We need the floor and side walls of a delivery robot's chassis, which also houses its battery and motor drives. Datum: underside of the floor, at the middle axle; y runs to the tail.

- End walls are welded on at y -310 and 340; a flat rim is welded on 155 mm up.
- Side rails, 10 mm thick and 410 long, lie outside on faces 320 mm apart, from 16 to 152 mm up. M6 screws at (y, height) (-185, 84), (-20, 139), (85, 139), (185, 84).
- Through each side: M12 pins at (-140, 44), (-100, 44), (140, 44); M8 screws at (-150.4, 120.8), (-85, 120), (155, 120); M16 glands at (-185.9, 46.8), (-54, 44), (186, 44).
- An equipment tray on four M4 studs at x ±105, y -271 and 165.
- Worst wheel load: 740 N, 132 mm outside the wall.
- Rain and splashes. 100 a year.

One sheet folded into a U gives floor and both walls with only two bends, and no seam along the two long lower edges, where water stands. I take 2.5 mm 5052-H32, which folds on a 3 mm inside radius and welds well to the end walls and rim. At 100 a year, a laser and a brake need no tool of their own.

The wheel load twists the side by 740 N x 0.132 m = 98 N m. The rail, 136 mm high, turns this into about 720 N at its upper and lower edges. The lower edge lies only 16 mm above the floor, so the thin wall has little lever to bend on.

All holes are cut in the flat blank. Both walls get the same thirteen: 13 mm for the pins, 9 for the M8 screws, 16.5 for the glands and 6.6 for the rail screws. Four 4 mm holes in the floor take pressed-in studs.

The model, in FreeCAD:

```python
"""Tub."""

import math
import FreeCAD as App
import Part
from FreeCAD import Vector

tyre_d = 200
wheel_pitch, front_lift = 240, 20
arm_l = 100
arm_swing = 15
upper_eye = (15, 76)
gland_offset = 46
sheet = 2.5
bend_r = 3
gasket_fitted = 2
clearance = 56
deck_z = 218
tub_w = 320
tub_front = -310
tub_rear = 340
tray_size, tray_y = (240, 466), -53
tub_top = deck_z - sheet - gasket_fitted
rim_z = tub_top - sheet
tub_h = rim_z - clearance
tub_l = tub_rear - tub_front


def turned(point, angle):
    c, s = math.cos(math.radians(angle)), math.sin(math.radians(angle))
    return (point[0] * c - point[1] * s, point[0] * s + point[1] * c)


def grid(dx, dy, at=(0, 0)):
    """The corners of a rectangle, or the ends of a line if one size is 0."""
    return [(at[0] + x, at[1] + y) for x in sorted({-dx / 2, dx / 2}) for y in sorted({-dy / 2, dy / 2})]


class Corner:
    """One wheel with its arm and damper. Fully laden on the flat all six tyres bear and the arms lie level."""

    def __init__(self, y, way, droop, lift):
        self.way, self.lift, self.pivot = way, lift, (y - way * arm_l, tyre_d / 2)
        swing = droop + lift - arm_swing  # from mid-travel
        self.top, self.gland = turned(upper_eye, -swing), turned((gland_offset, 0), -swing)

    def spot(self, offset=(0, 0)):
        reach, rise = turned(offset, self.lift)
        return (self.pivot[0] + self.way * reach, self.pivot[1] + rise)


front_angle = math.degrees(math.asin(front_lift / arm_l))
# front, middle, rear
axles = [(-wheel_pitch, -1, front_angle, front_angle), (0, 1, arm_swing, 0), (wheel_pitch, 1, arm_swing, 0)]
corners = [Corner(*axle) for axle in axles]
pivot_spots = [c.spot() for c in corners]
stud_spots = [c.spot(c.top) for c in corners]
gland_spots = [c.spot(c.gland) for c in corners]
rail_spots = [(-185, 140), (-20, 195), (85, 195), (185, 140)]
tray_spots = grid(tray_size[0] - 30, tray_size[1] - 30, (0, tray_y))


def block(width, floor, radius):
    """A block as long as the tub, from floor to rim, with its two long bottom edges rounded."""
    box = Part.makeBox(width, tub_l, tub_h - floor, Vector(-width / 2, tub_front, floor))
    edges = [e for e in box.Edges if abs(e.Length - tub_l) < 0.001 and e.CenterOfMass.z < floor + 0.001]
    return box.makeFillet(radius, edges)


tub = block(tub_w, 0, bend_r + sheet).cut(block(tub_w - 2 * sheet, sheet, bend_r))

holes = []
for spots, d in ((pivot_spots, 13), (stud_spots, 9), (gland_spots, 16.5), (rail_spots, 6.6)):
    for y, z in spots:
        holes.append(Part.makeCylinder(d / 2, tub_w, Vector(tub_w / 2, y, z - clearance), Vector(-1, 0, 0)))
for x, y in tray_spots:
    holes.append(Part.makeCylinder(4 / 2, sheet, Vector(x, y, 0)))

result = tub.cut(holes)
Part.show(result)
```
